- On a servo motor's shaft, gives the customer's coupling or pulley a shoulder to stop on, level with the mounting face, and locks the front bearing's inner ring.
- Datum: mounting face, positive inward.
- Shaft: journal 25.01 js6 from 0 inward; the 24 mm shaft end lies in front.
- Bearing: inner ring 33.6 outside, front face at 4. Its seal and outer ring stand still.
- A fixed plate with a 44 mm bore surrounds the part from 1 to 4.
- Load: 200 N inward through the shaft, passed to the inner ring; 4,000 rpm.
- Splash and dust come from the front, and the shaft has no lip seal.
- 12,000 a year.

There is only 4 mm of length, too little for a nut or a snap ring that also offers a true face. So the ring is shrunk on. Its bore is 24.96 H7 on a 25.01 journal. At the loosest fit, 0.022 mm, the pressure is about 61 MPa, which holds π x 25 x 3 x 61 x 0.15 = 2.2 kN against 200 N. The tightest fit stretches the ring's thin hub to about 380 MPa, so I use 42CrMo4, turned from tube and blackened.

The front disc is 43 mm across and 3 thick. It gives the hub a broad face and runs 0.5 mm clear in the fixed plate's bore, where it flings off splash. Behind it a 31.5 mm hub reaches to 4, so it touches only the bearing's inner ring and leaves 1 mm before the seal. The rear edge of the bore has a 0.3 mm chamfer to start it on the shaft.

CAD program (build123d, mm):

```python
"""Shoulder ring."""

from build123d import *

FRONT_BEARING = (25, 52, 15, 33.6)
FRONT_BEARING_Z = 4
JOURNAL_FIT = 0.01
SHOULDER_D, SHOULDER_T, SHOULDER_HUB_D, SHOULDER_EDGE, SHOULDER_FIT = 43, 3, 31.5, 0.3, 0.05  # shrunk on: a coupling's stop, the inner ring's lock, and a flinger
SHOULDER_BORE = FRONT_BEARING[0] + JOURNAL_FIT - SHOULDER_FIT
UP = (Align.CENTER, Align.CENTER, Align.MIN)

with BuildPart() as part:
    Cylinder(SHOULDER_D / 2, SHOULDER_T, align=UP)
    Cylinder(SHOULDER_HUB_D / 2, FRONT_BEARING_Z, align=UP)
    Cylinder(SHOULDER_BORE / 2, FRONT_BEARING_Z, align=UP, mode=Mode.SUBTRACT)
    face, _, back = part.edges().filter_by(GeomType.CIRCLE).group_by(Axis.Z)
    chamfer([face.sort_by(SortBy.RADIUS)[-1], back.sort_by(SortBy.RADIUS)[0]], SHOULDER_EDGE)

result = part.part
```
